- Function: hold an air piston to its rod, and stop air leaking through the joint.
- Datum: the bolt's bearing face in the piston.
- Ahead of it: a 2 mm web with a 5.5 hole, then the rod's M5 thread, 7.5 deep.
- Behind it: a piston seat 9 across and 4.5 deep, with a 1 mm tapered mouth. An O-ring, 6.5 bore and 1.5 cord, must seal in the straight part.
- The cylinder's cap has a pocket 11 across; its floor is 7.45 behind the datum.
- Load: 686 N pulling, once a cycle, 60 cycles a minute, at 0.6 MPa.
- It is tightened from behind with a hand tool and thread locker.
- 3,000 a year; air may be damp.

An ordinary M5 screw has no groove for the O-ring, so this bolt is made specially. It is turned from 420 stainless, which resists damp air and can be hardened after the socket is broached.

Tightening to 5.1 N·m gives about 5.1 / (0.2 × 0.005) = 5,100 N, seven times the 686 N pull, so the joint stays closed. The 8 mm shank passes the web and enters the rod by 6 mm, 1.5 short of the thread's end.

The head is 8.8 across and 5 long. Its groove is 6.6 across the floor and lies 1.5 to 3.5 from the bearing face, inside the straight part of the seat. The cord has 1.2 of room, a squeeze of 20%.

The socket takes a 4 mm key. It is 2.5 deep and overlaps the groove, leaving 1 mm of wall at the hexagon's corners.

The part in build123d (millimetres):

```python
"""Piston bolt. Origin: the face that bears; the shank points down."""

from build123d import *

LEAD_IN = 0.5
M5 = (5, 0.8, 4.2, 5.6)
BOLT_HEAD_D, BOLT_HEAD_H, BOLT_L = 8.8, 5, 8
BOLT_GROOVE_D, BOLT_GROOVE_Z = 6.6, 1.5
SOCKET_AF, SOCKET_DEPTH, SOCKET_DRILL_DEPTH = 4, 2.5, 2.8  # for a 4 mm key (ISO 2936)
CORD_GROOVE_W = 2

shank, head = M5[0] / 2, BOLT_HEAD_D / 2
with BuildPart() as bolt:
    with BuildSketch(Plane.XZ):
        with BuildLine():
            Polyline((0, -BOLT_L), (shank - LEAD_IN, -BOLT_L), (shank, LEAD_IN - BOLT_L), (shank, 0), (head, 0),
                     (head, BOLT_HEAD_H - LEAD_IN), (head - LEAD_IN, BOLT_HEAD_H), (0, BOLT_HEAD_H), close=True)
        make_face()
        with Locations((BOLT_GROOVE_D / 2, BOLT_GROOVE_Z)):
            Rectangle(head, CORD_GROOVE_W, align=Align.MIN, mode=Mode.SUBTRACT)
    revolve(axis=Axis.Z)
    with Locations((0, 0, BOLT_HEAD_H)):
        Hole(SOCKET_AF / 2, SOCKET_DRILL_DEPTH)
    with BuildSketch(Plane.XY.offset(BOLT_HEAD_H)):
        RegularPolygon(SOCKET_AF / 2, 6, major_radius=False)
    extrude(amount=-SOCKET_DEPTH, mode=Mode.SUBTRACT)

result = bolt.part
```
